Inside a carbon motor tube, something must take the two screws that hold a hinge fitting to the outside. The tube's wall is too thin for threads.

Datum: the hinge pin, measured along the tube. The tube's bore is 37 mm and its wall 1.5 mm. The screws are M3, at 17 and 44 mm, and point at the tube's axis. They reach 3.7 mm into the bore. The slanted end of the tube begins at 6 mm on this side. An 8 mm cable runs through the tube, so keep a 20 mm circle round the axis free.

The screws back up a glued joint that full thrust bends with 85 N·m. Moisture gets in, and carbon corrodes many metals that touch it. We need 24,000 a year.

Threads in metal hold M3 screws best here, and one constant section suits an extrusion that is sawn, tapped and anodised. The material is aluminium 6063-T6.

The back is curved to 18.4 mm radius, 0.1 mm less than the bore. That gap takes a film of epoxy on glass scrim, which glues the strip in place and keeps aluminium off the carbon.

The strip is 12 mm wide and 4.5 mm thick in the middle. The screws reach 3.6 mm into it, about seven turns of thread, and do not come out on the cable's side. Its flat inner face lies 13.9 mm from the tube's axis, outside the circle kept for the cable.

It is 39 mm long, from 11 to 50 mm, which leaves 6 mm beyond each screw's centre.

The model, in CadQuery:

```python
"""Backing strip."""

import math
import cadquery as cq

TUBE_BORE = 37
LUG_SCREWS, LUG_SCREW_T = (17, 44), 22.8
STRIP_START, STRIP_LENGTH, STRIP_HALF, STRIP_DEPTH = 11, 39, 6, 4.5
STRIP_R = TUBE_BORE / 2 - 0.1  # a film of epoxy on glass scrim keeps the aluminium off the carbon

flat = STRIP_R - STRIP_DEPTH
edge = math.sqrt(STRIP_R**2 - STRIP_HALF**2)

strip = (
    cq.Workplane("YZ", origin=(STRIP_START, 0, 0))
    .moveTo(flat, -STRIP_HALF)
    .lineTo(edge, -STRIP_HALF)
    .threePointArc((STRIP_R, 0), (edge, STRIP_HALF))
    .lineTo(flat, STRIP_HALF)
    .close()
    .extrude(STRIP_LENGTH)
)

screw_holes = (
    cq.Workplane("XZ", origin=(0, LUG_SCREW_T, 0))
    .pushPoints([(s, 0) for s in LUG_SCREWS])
    .circle(3 / 2)
    .extrude(12)
)

result = strip.cut(screw_holes)
```
